- The moving jaw of a toy clamp on the side of a toddler's workbench.
- Datum: the screw's axis and the fixed wall face that the jaw closes on.
- The wall is 56.6 mm wide and reaches from 20.5 below the axis to 10 above. Over it lies the bench top, 15 above the axis, with a rounded edge 2.4 behind the face.
- Guide holes in the wall: 3.4 x 6.8 mm, 17.5 to each side, from 0.2 to 7 above the axis. A second pair of guides, 3.1 wide, lies 12.4 behind the face. These are open below, where the drive's spring bridge crosses level with the axis; it gives 1 mm at 15 N.
- Screw: 10 mm journal between a 25.4 mm knob and a 15 mm collar. The gap between these is 2.2 mm and starts 2.4 in front of the face.
- Travel 14 mm, to a firm stop. The drive slips at 30 N at most.
- What a child can grip bears 90 N, as EN 71-1 asks.
- Fingers get everywhere: no open gap at the bench's edge.
- Yearly need: 100,000.

The jaw must stay square when a finger or toy is caught at its lower edge. Two blades guide it, 17.5 mm to each side and long enough to stay in both pairs of guides at full travel. With 30 N at 19.4 mm below the axis, the moment is 582 N mm. Fully open, each blade measures about 2.8 x 6.2 mm at the wall: 291 / 17.5 mm³ = 17 MPa, which ABS bears. But there the stop holds the jaw against a child's pull, and 90 N at the lower edge makes 873 / 17.5 mm³ = 50 MPa, while ABS yields at about 40. So the jaw is moulded in PC/ABS, which yields at about 55. It costs more than ABS and must be dried before moulding.

The blades alone don't keep the jaw square. A catch at its lower edge presses the blades' tails down with 582 / 12.4 = 47 N, and under them lies only the drive's bridge, which gives 1 mm at 15 N. So the bench top's designer is asked for a firm floor in each second guide, 0.2 above the axis, 1.5 thick and 2.5 deep. The drive's designer is asked for a slot of 7 x 2 mm round each floor. The bridge keeps its width: the slots lie midway along its arms, where it hardly bends, and soften it by only 2%. If it were 2 wider, it would be a fifth stiffer, and the drive would slip at up to 30 x 1.2 = 36 N. Together the two floors must bear 90 x 19.4 / 12.4 = 141 N, from a child's pull at the stop. The blades clear them by 0.3 when closed and 0.45 when fully open. Without these floors the jaw tilts.

The shell, 54 x 39 mm with R11 corners and 2 mm thick at its sides and face, comes out of one injection mould with its blades, since all is drawn along the travel. The blades taper 0.6° a side for that. The raised face is cored from behind, beside the knob's recess and 2 inside the raised edge: at 3.8 mm it would sink, and take (3.8 / 2)² = 3.6 times as long to cool as the sides. But 2 mm alone would yield at the blades' roots under a child's pull: half of a blade's 873 N mm, on a strip 10 wide, makes 440 / 6.7 = 66 MPa. So a rib, 1.2 thick and 4.3 high, runs through each root from rim to rim. Together with the face it has about 12 mm³, which makes 440 / 12 = 37 MPa. The blades, 3.16 thick at the root, cool last, in up to (3.16 / 2)² = 2.5 times the sides' time, and leave two visible sinks in the face: they are 1.6 times as thick as it, and only up to about 0.6 would hardly show.

A 1.8 mm web fills the gap between knob and collar with 0.2 of play on each side, so the screw pulls and pushes the jaw. The knob sits in a 2.5 mm recess. A hood reaches back over the bench's edge and still covers it by 5 mm when the jaw is fully open.

The model, in build123d:

```python
"""Clamp jaw, closed, in PC/ABS. x runs across the wall, y up and z out of the wall, toward the jaw's face.
The screw's axis lies at x = -31, y = 83, and the wall's face at z = 111.4."""

import math
from build123d import *

WALL = 2
RIB = 1.2
DRAFT = 1
FINE = 0.6
DECK_HALF = 109
DECK_EDGE = 5
DECK_Z = 98
KNOB_WELL = 26.2
JOURNAL = 10
CLAMP_X = -31
CLAMP_Z = 83
JAW_HALF, JAW_HIGH, JAW_R, JAW_FACE, JAW_BACK, JAW_TIP = 27, 38.8, 11, -118.3, -111.5, -90
JAW_SEAT = JAW_FACE + 2.5
BLADE_X, BLADE_T, BLADE_LOW, BLADE_HIGH, BLADE_TIP = 17.5, 2.4, 83.7, 89.5, -80
BACK_PLATE_TOP = 93


def tan(angle):
    return math.tan(math.radians(angle))


def outline(*corners):
    """A polygon through corners (x, y), or (x, y, radius) where they are rounded."""
    with BuildSketch() as sketch:
        Polygon(*[c[:2] for c in corners], align=None)
        for x, y, radius in (c for c in corners if len(c) > 2 and c[2]):
            fillet(sketch.vertices().sort_by_distance((x, y, 0))[0], radius)
    return sketch.face()


def slab(x0, x1, y0, y1, radius=0):
    return outline((x0, y0, radius), (x1, y0, radius), (x1, y1, radius), (x0, y1, radius))


def centred(at, length, width, radius=0):
    return slab(at[0] - length / 2, at[0] + length / 2, at[1] - width / 2, at[1] + width / 2, radius)


def disc(at, diameter):
    with BuildSketch() as sketch:
        with Locations(Pos(*at[:2]) * Rot(0, 0, 90)):
            Circle(diameter / 2)
    return sketch.face()


def inset(sketch, amount):
    if not amount:
        return sketch
    if len(sketch.edges()) == 1:
        return disc(tuple(sketch.edge().arc_center), 2 * (sketch.edge().radius - amount))
    with BuildSketch() as smaller:
        add(Face(sketch.outer_wire().offset_2d(-amount, kind=Kind.INTERSECTION)))
    return smaller.face()


def drafted(sketch, root, tip, edge=0, draft=DRAFT, wall=0):
    """The sketch drawn from height root to tip, with draft and a rounded far edge; with wall, the room in it, smaller by wall at the sides and the far end."""
    with BuildPart() as feature:
        extrude(inset(sketch, wall), amount=abs(tip - root) - wall, dir=(0, 0, 1), taper=draft)
        if edge > wall:
            fillet(feature.faces().sort_by(Axis.Z)[-1].edges(), edge - wall)
    return Pos(0, 0, root) * (feature.solid() if tip > root else feature.solid().mirror(Plane.XY))


def rising(sketch, root, tip, draft=FINE):
    """As drafted, but the sketch is the section at the tip."""
    return drafted(inset(sketch, -abs(tip - root) * tan(draft)), root, tip, draft=draft)


def straight(sketch, z0, z1):
    return drafted(sketch, z0, z1, draft=0)


def along(sketch, x0, x1):
    """A profile in y and z, extruded along x."""
    return Plane.YZ.location * straight(sketch, x0, x1)


def pin(at, z0, z1, diameter):
    return straight(disc(at, diameter), z0, z1)


def rib(x0, x1, y0, y1, root, tip):
    return rising(slab(min(x0, x1), max(x0, x1), min(y0, y1), max(y0, y1)), root, tip)


def cut(*features):
    add(list(features), mode=Mode.SUBTRACT)


at, face, tip = (CLAMP_X, CLAMP_Z), -JAW_FACE, -JAW_TIP
plan, seat = centred(at, 2 * JAW_HALF + 0.8, JAW_HIGH + 0.8, JAW_R), -JAW_SEAT
deck = outline((50, tip - 1), (DECK_Z + 3.2, tip - 1), (DECK_Z + 1.1, tip + 5, 6), (DECK_Z + 0.3, DECK_HALF + 0.1, DECK_EDGE + 0.2), (BACK_PLATE_TOP + 0.2, DECK_HALF + 0.2), (BACK_PLATE_TOP + 0.15, -JAW_BACK), (50, -JAW_BACK))
with BuildPart() as room:  # reaches into the raised face; a rib through each blade's root ties it to the rim
    add([drafted(plan, tip, face - 1.8, 0, DRAFT, WALL), drafted(inset(plan, 2 + WALL), face - 4, face - WALL)])
    cut(*[rib(x - RIB / 2, x + RIB / 2, 50, 110, face, 0.5 - JAW_BACK) for x in (CLAMP_X - BLADE_X, CLAMP_X + BLADE_X)])
with BuildPart() as jaw:
    add([drafted(plan, tip, face - 2.2, 1.2), drafted(inset(plan, 2), face - 2.2, face, 1.2, 10)])
    cut(room.part, along(deck, CLAMP_X - 40, CLAMP_X + 40))
    add([pin(at, seat - 1.8, face - 1, KNOB_WELL + 3.2),
         *[rib(x - BLADE_T / 2, x + BLADE_T / 2, BLADE_LOW, BLADE_HIGH, face - 1, -BLADE_TIP) for x in (CLAMP_X - BLADE_X, CLAMP_X + BLADE_X)]])
    cut(pin(at, seat, face + 1, KNOB_WELL), pin(at, seat - 3, face, JOURNAL + 0.3))

result = jaw.part
```
